Design the knob with which the user opens and shuts the oil release valve on a benchtop hydraulic press. It is turned by bare, oily fingers, and shutting the valve takes 2 Nm.

It goes on a steel stem that stands out of a round boss, 21.5 mm across, on the pump body. Measured from the boss's face with the valve shut, the 7.9 mm stem ends at 19.2 mm and has a 3 mm cross hole at 8.2 mm. Opening takes two turns and moves the stem 2 mm outward. The knob must not touch the boss, and fingers need room behind it. Within 25 mm of the stem's axis, only the pump's foot stands out further than the boss, by 3 mm.

The press is used indoors in damp air, and mineral oil will get on the knob. We build 2,000 presses a year with one knob each.

Oily fingers can't put 2 Nm into a small round knob, so this one has two wings, 46 mm from tip to tip. The tips are round, so oily fingers get their best hold where the wings' straight sides end, 46 - 13 = 33 mm apart. There it takes 2,000 / 33 = 61 N from each finger.

It is moulded in PA6-GF30, which stands the oil and doesn't rust. The wings are 13 mm wide and 10 mm thick. They are cored from behind to 2.5 mm walls, since solid ones would sink as they cool. The mould parts at the wings' rear face, and all walls along the draw have draft, so it needs no slides.

The 16 mm hub reaches 9 mm behind the wings. That leaves 11.7 mm for fingers between wings and boss, and the hub itself stays 2.7 mm off the boss.

A 3 mm spring pin through hub and stem carries the torque. It presses on each hub wall with 2,000 / 12 = 167 N, or 15 MPa over 3 x 3.75 mm. Its hole crosses the draw, so it is drilled afterwards; at 2,000 a year that is simpler than a slide.

CAD program (CadQuery, mm):

```python
"""Release knob."""

import cadquery as cq

DRAFT = 1.5
STEM_L = 51
STEM_PIN_AT = 40
STEM_D = 8
KNOB_L = 46
KNOB_W = 13
KNOB_T = 10
KNOB_HUB = 16
KNOB_H = 19
KNOB_WALL = 2.5
SPRING_PIN = 3
KNOB_PIN_AT = KNOB_T - KNOB_WALL - STEM_L + STEM_PIN_AT


def turned(*points):
    """A solid of revolution about z from (diameter, z) points."""
    outline = [(0, points[0][1]), *[(d / 2, z) for d, z in points], (0, points[-1][1])]
    return cq.Workplane("XZ").polyline(outline).close().revolve(360, (0, 0, 0), (0, 1, 0))


def knob_moulding():
    """The release knob as moulded, parted at z = 0 behind its wings."""
    knob = (
        cq.Workplane("XY")
        .slot2D(KNOB_L, KNOB_W, 90)
        .extrude(KNOB_T, taper=DRAFT)
        .faces(">Z")
        .edges()
        .fillet(2)
    )
    core_y = ((KNOB_L + KNOB_HUB + 1) / 2 - KNOB_WALL) / 2
    cores = (  # the wings are cored from behind
        cq.Workplane("XY")
        .pushPoints([(0, -core_y), (0, core_y)])
        .slot2D((KNOB_L - KNOB_HUB - 1) / 2 - KNOB_WALL, KNOB_W - 2 * KNOB_WALL, 90)
        .extrude(KNOB_T - KNOB_WALL, taper=DRAFT)
    )
    hub = turned((KNOB_HUB - 0.5, KNOB_T - KNOB_H), (KNOB_HUB, 0), (KNOB_HUB - 0.5, KNOB_T - 1), (KNOB_HUB - 2.5, KNOB_T))
    bore = turned((STEM_D + 0.4, KNOB_T - KNOB_H), (STEM_D + 0.1, KNOB_T - KNOB_WALL))
    return knob.cut(cores).union(hub).cut(bore)


pin_hole = (
    cq.Workplane("YZ", origin=(0, 0, KNOB_PIN_AT))
    .circle(SPRING_PIN / 2)
    .extrude(KNOB_HUB, both=True)
)

result = knob_moulding().cut(pin_hole)
```
